- In a motor's terminal box, sixteen loose cores hang from the cover. This part keeps them out of the cover's flame joint as it closes, and off the board's live solder joints.
- Datum: top of the board, box centre; x forward, y across, mm.
- Board: 66 across, solder joints 1.5 high, two M3 screws at (18, 21.5) and (−18, −21.5).
- Cover: comes down from above with a 70 bore. Its cable entries are at the rear, their lowest edge at height 7.4. Its flame joint is on a spigot of the box's base, whose top is at height −1.6.
- Connectors that stand through it: 9 x 31.3 at (13, −5); 21.1 x 5.8 at (−1, 21); 14.8 x 5.8 at (−5, −24), sizes along x and y.
- An earth screw needs access behind x −18, over a width of 25.
- 750 V; must not feed a fire.
- 800 a year.

A tray with a rim does both jobs: the floor covers the solder, and the rim enters the cover before the joint does. Glass-filled PBT of grade V0 insulates and puts itself out. The part has many openings and posts, so it is moulded, in a plain two-plate tool, with 1° of draft on the rim.

The rim is 68.5 mm across at its foot and leaves 0.75 mm all round there in the cover's bore, too little for a core to slip through. The draft widens this gap to 0.94 mm at the top of the front. It is 14 mm high in front. At the rear it drops to 6 mm, under the cable entries, so the cores can come straight in.

The floor is 1.5 mm thick and starts 3 mm above the board, 1.5 mm clear of the solder. Two 7 mm posts stand on the board round its own screws, which hold both. Two 3 mm feet prop the other corners. The connector openings have 0.4 mm of play, and a notch leaves the earth screw free.

The part in build123d (millimetres):

```python
"""Wire guard. A tray over the board, whose top is z = 0. Its floor covers the solder joints, and its rim enters the cover before the spigot does and keeps the cores from that joint."""

import math
from build123d import *

DRAFT = 1  # degrees, on the rim
SLOPE = math.tan(math.radians(DRAFT))
CLEAR = {3: 3.4, 4: 4.5, 5: 5.5}  # clearance holes
BOARD_SCREWS = [(18, 21.5), (-18, -21.5)]
BOARD_D = 66
BOARD_NOTCH = (-18, 25)
BOARD_NOTCH_R = 2
POWER = dict(poles=3, pitch=7.62, pin=1.2, drill=1.5, socket=(9, 10))
FEEDBACK = dict(poles=8, pitch=2.54, pin=0.7, drill=1.0, socket=(5.8, 7))
FIELD_POWER = dict(POWER, poles=4, terminal=(12, 11))  # three phases and earth; depth and height of the terminal's head
FIELD_FEEDBACK = dict(FEEDBACK, socket=(5.8, 8), terminal=(8, 8.5))
FIELD_AUXILIARY = dict(FIELD_FEEDBACK, poles=4, pitch=3.5)
SHROUD = 0.8
HEADERS = {"Power header": (FIELD_POWER, 13, -5, -90), "Feedback header": (FIELD_FEEDBACK, -1, 21, 0), "Auxiliary header": (FIELD_AUXILIARY, -5, -24, 180)}
GUARD_D, GUARD_WALL, GUARD_LIFT, GUARD_RIM = 68.5, 1.5, 3, (6, 14)  # heights over the board: of its floor; of its rim under the entries and in front
GUARD_POST_D, GUARD_FOOT_D, GUARD_FEET, GUARD_PLAY, GUARD_R = 7, 3, [(24, -17), (-20, 21)], 0.4, 0.5


def outline(corners, plane=Plane.XY):
    """A sketch through corners (x, y) or (x, y, radius), counter-clockwise."""
    with BuildSketch(plane) as sketch:
        with BuildLine():
            Polyline(*(c[:2] for c in corners), close=True)
        make_face()
        for x, y, radius in (c for c in corners if len(c) > 2 and c[2]):
            fillet(sketch.vertices().sort_by_distance((x, y, 0))[0], radius)
    return sketch.sketch


def half_section(points):
    """Points (diameter, z) as a sketch to revolve about Z."""
    return outline([(d / 2, z) for d, z in points], Plane.XZ)


def solid_of(points):
    """The section between a line of points (diameter, z) and the axis."""
    return half_section([(0, points[0][1]), *points, (0, points[-1][1])])


def socket_length(kind):
    return kind["poles"] * kind["pitch"] + SHROUD


def earth_notch():
    front, width = BOARD_NOTCH
    with BuildSketch() as sketch:
        with Locations((front - BOARD_D / 2, 0)):
            RectangleRounded(BOARD_D, width, BOARD_NOTCH_R)
    return sketch.sketch


(low, high), floor, inner = GUARD_RIM, GUARD_LIFT + GUARD_WALL, GUARD_D - 2 * GUARD_WALL
lean = 2 * (high - GUARD_LIFT) * SLOPE
with BuildPart() as part:
    revolve(solid_of([(GUARD_D, GUARD_LIFT), (GUARD_D - lean, high), (inner + lean, high), (inner, floor)]), Axis.Z)
    fillet(part.edges().filter_by(GeomType.CIRCLE).group_by(Axis.Z)[1], GUARD_R)
    step = outline([(-GUARD_D, low), (BOARD_NOTCH[0], low, 6), (BOARD_NOTCH[0] + high, high + 1), (-GUARD_D, high + 1)], Plane.XZ)
    extrude(step, GUARD_D, both=True, mode=Mode.SUBTRACT)
    with BuildSketch(Plane.XY.offset(GUARD_LIFT)):
        add(earth_notch())
        Circle(inner / 2 - 2 * GUARD_R, mode=Mode.INTERSECT)
        for kind, x, y, angle in HEADERS.values():
            with Locations((x, y)):
                RectangleRounded(socket_length(kind) + 2 * GUARD_PLAY, kind["socket"][0] + 2 * GUARD_PLAY, GUARD_PLAY, angle)
    extrude(amount=GUARD_WALL, mode=Mode.SUBTRACT)
    with BuildSketch(Plane.XY.offset(GUARD_LIFT)):
        with Locations(*BOARD_SCREWS):
            Circle(GUARD_POST_D / 2)
        with Locations(*GUARD_FEET):
            Circle(GUARD_FOOT_D / 2)
    extrude(amount=GUARD_LIFT, dir=(0, 0, -1))
    fillet(part.edges(Select.LAST).filter_by(GeomType.CIRCLE).group_by(Axis.Z)[-1], GUARD_R)
    with Locations(*BOARD_SCREWS):
        Hole(CLEAR[3] / 2)

result = part.part
```
